Under a heavy vehicle, pinions run on a large toothed ring in the open. Fingers, stones and cable ends must be kept out of each mesh.

- The guard stands on a steel plate that carries the pinion. Heights are from that plate.
- The pinion's tip diameter is 120 mm.
- The ring's axis lies 324 mm from the pinion's, and its tip diameter is 552 mm. It moves past the guard.
- The plate ends 74 mm behind the pinion's axis, on the side away from the ring.
- Another plate slides past overhead, at 56 mm.
- From behind, a grease brush or a thin hexagon key must reach in at a height of 12 mm.
- No working load; knocks and road dirt only.
- 240 a year.

The guard must wrap the pinion on every side but the ring's. A U bent from 50 x 3 mm flat bar does that in one piece. S235 bends readily and can be welded to the plate, so no screws can work loose beside the teeth.

The inside radius is 65 mm, 5 mm clear of the pinion's tips. Outside it measures 68 mm, which leaves 6 mm of plate behind it for the weld. The straight legs run 50 mm toward the ring. Their ends lie √(274² + 65²) = 282 mm from the ring's axis, so they pass its 276 mm tip radius by about 5.6 mm. Longer legs would close the gap further but soon touch the teeth.

At 50 mm high the guard keeps 6 mm below the plate overhead. One 10 mm hole, 12 mm up in the middle of the bend, admits brush or key and little else.

The part in OpenSCAD (millimetres):

```openscad
// Pinion guard. Open toward the ring. Its port takes the grease brush, or a thin hexagon key.

$fn = 192;
eps = 0.01;

DECK = 820;
DECK_T = 8;
UNDER_DECK = DECK - DECK_T;
RAIL_H = 50;
GRID = UNDER_DECK - RAIL_H;
PAD_T = 25;
SEAT = 2;
RING_H = 60;
RING_TOP = GRID - PAD_T + SEAT;
RING_LOW = RING_TOP - RING_H;
YOKE_TOP = RING_LOW + SEAT;
PINION_Z = YOKE_TOP + 3;
GUARD_R = 65;
GUARD_T = 3;
GUARD_H = 50;
GUARD_LEG = 50;

GUARD_PORT = PINION_Z - YOKE_TOP + 9;

// A half round at the back, with straight legs forward.
module arch(r, leg) {
    intersection() {
        circle(r);
        translate([-2 * r, 0]) square([4 * r, 2 * r]);
    }
    translate([-r, -leg]) square([2 * r, leg + eps]);
}

difference() {
    linear_extrude(GUARD_H)
        difference() {
            arch(GUARD_R + GUARD_T, GUARD_LEG);
            arch(GUARD_R, GUARD_LEG + eps);
        }
    translate([0, GUARD_R + GUARD_T + eps, GUARD_PORT])
        rotate([90, 0, 0])
            cylinder(d = 10, h = 3 * GUARD_T);
}
```
